The washable mop cloth of a cleaning robot frays at its edge, and this edging protects it. The cloth is 1.5 mm thick and its underside runs 1.5 mm above the floor; from the robot's centre (x sideways, y to the rear) its edge passes (±152, 55), (±152, 90), (±110, 136), (±49, 163.5) and (0, 135), with corner radii of 46, 150, 44 and 36 mm from the second point on. Ahead of y 65 a separate band already covers the edge. Behind it, between x ±92, a pile under the cloth reaches the floor and does the wiping; it fills what the edging leaves free. The edging is sewn on from below, must not drag on the floor, and should leave as much of the cloth as possible for wiping. One per cloth, 100,000 a year.

Straight tape would pucker round the tight curves at the tail, so the edging is cut to the cloth's own outline from flat woven polyester. It lies flat and needs no stretching at the sewing machine.

It is 3.5 mm wide: room for one seam with fabric on both sides of it, and little taken from the wiping area.

At 1 mm thick it hangs 0.5 mm clear of the floor, so it neither drags nor wears through at its stitches.

The piece is an open loop. It starts at y 65 on one side, runs round the tail and ends at y 65 on the other, where the front band takes over, so the two never lie on top of each other. A laser cuts it and melts the ends of the yarns together; cut cold, the edging would fray like the cloth. The loops stack one inside the next at a pitch of 30 mm, with 2 mm between them, so each takes a third of the 93 mm that it measures from front to rear.

The model, in build123d:

```python
"""Mop binding; z = 0 is its underside, 0.5 mm above the floor."""

import math
from build123d import *

DRAFT = 1.0
CLOTH = [(152, 55.2, 2), (152, 90, 46), (110, 136, 150), (49, 163.5, 44), (0, 135, 36)]
BAND_Y = 65
BINDING_W = 3.5
BINDING_T = 1.0


def outline(*corners):
    """A face through corners (x, y) or (x, y, radius)."""
    points, turns = [Vector(*c[:2]) for c in corners], []
    for k, corner in enumerate(corners):
        here = points[k]
        if len(corner) < 3 or corner[2] <= 0:
            turns.append([here])
            continue
        back, on = (points[k - 1] - here).normalized(), (points[(k + 1) % len(points)] - here).normalized()
        half, radius = math.acos(back.dot(on)) / 2, corner[2]
        middle = here + (back + on).normalized() * (radius / math.sin(half) - radius)
        turns.append([here + back * (radius / math.tan(half)), middle, here + on * (radius / math.tan(half))])
    edges = []
    for before, turn in zip(turns[-1:] + turns, turns):
        edges.append(Edge.make_line(before[-1], turn[0]))
        if len(turn) > 1:
            edges.append(Edge.make_three_point_arc(*turn))
    face = Face(Wire(edges))
    return face if face.normal_at().Z > 0 else -face


def beside(corners, by, closed=False):
    """A run of corners moved to its left, with radii to suit."""
    points, moved = [Vector(*c[:2]) for c in corners], []
    ways = [(b - a).normalized() for a, b in zip(points, points[1:] + points[:1])]
    for k, corner in enumerate(corners):
        come = ways[k - 1] if closed or k else ways[0]
        go = ways[k] if closed or k < len(points) - 1 else come
        point = points[k] + Vector(-come.Y - go.Y, come.X + go.X) * (by / (1 + come.dot(go)))
        radius = corner[2] - math.copysign(1, come.cross(go).Z) * by if len(corner) > 2 else 0
        moved.append((point.X, point.Y, radius if radius > 0.3 else 0))
    return moved


def grown(corners, by):
    """The outline through these corners, grown all round."""
    area = sum(a[0] * b[1] - a[1] * b[0] for a, b in zip(corners, corners[1:] + corners[:1]))
    return outline(*beside(corners, -by if area > 0 else by, closed=True))


def across(half):
    """Corners on the left, followed by their mirror images on the right."""
    return half + [(-c[0], *c[1:]) for c in half[::-1] if c[0]]


def box(x0, x1, y0, y1, radius=0, grow=0):
    return outline(*[(x, y, radius) for x, y in ((x0 - grow, y0 - grow), (x1 + grow, y0 - grow), (x1 + grow, y1 + grow), (x0 - grow, y1 + grow))])


def prism(sketch, start, end, draft=DRAFT, on=Plane.XY):
    """The sketch laid at start and extruded to end, narrowing by the draft."""
    way, solids = Vector(0, 0, math.copysign(1, end - start)), []
    for face in sketch if isinstance(sketch, list) else [sketch]:
        for solid in extrude(Pos(0, 0, start) * face, abs(end - start), dir=way, clean=False, mode=Mode.PRIVATE).solids():
            if draft:
                sides = [f for f in solid.faces() if abs(f.normal_at().Z) < 0.01]
                solid = solid.draft(sides, Plane((0, 0, start), z_dir=way), draft)
            solids.append(on.location * solid)
    return solids


def pad(sketch, start, end, draft=DRAFT, on=Plane.XY, mode=Mode.ADD):
    add(prism(sketch, start, end, draft, on), mode=mode)


def cloth_outline(grow=0):
    return grown(across(CLOTH), grow)


with BuildPart() as p:
    pad(cloth_outline() - cloth_outline(-BINDING_W) - box(-200, 200, 0, BAND_Y), 0, BINDING_T, 0)

result = p.part
```
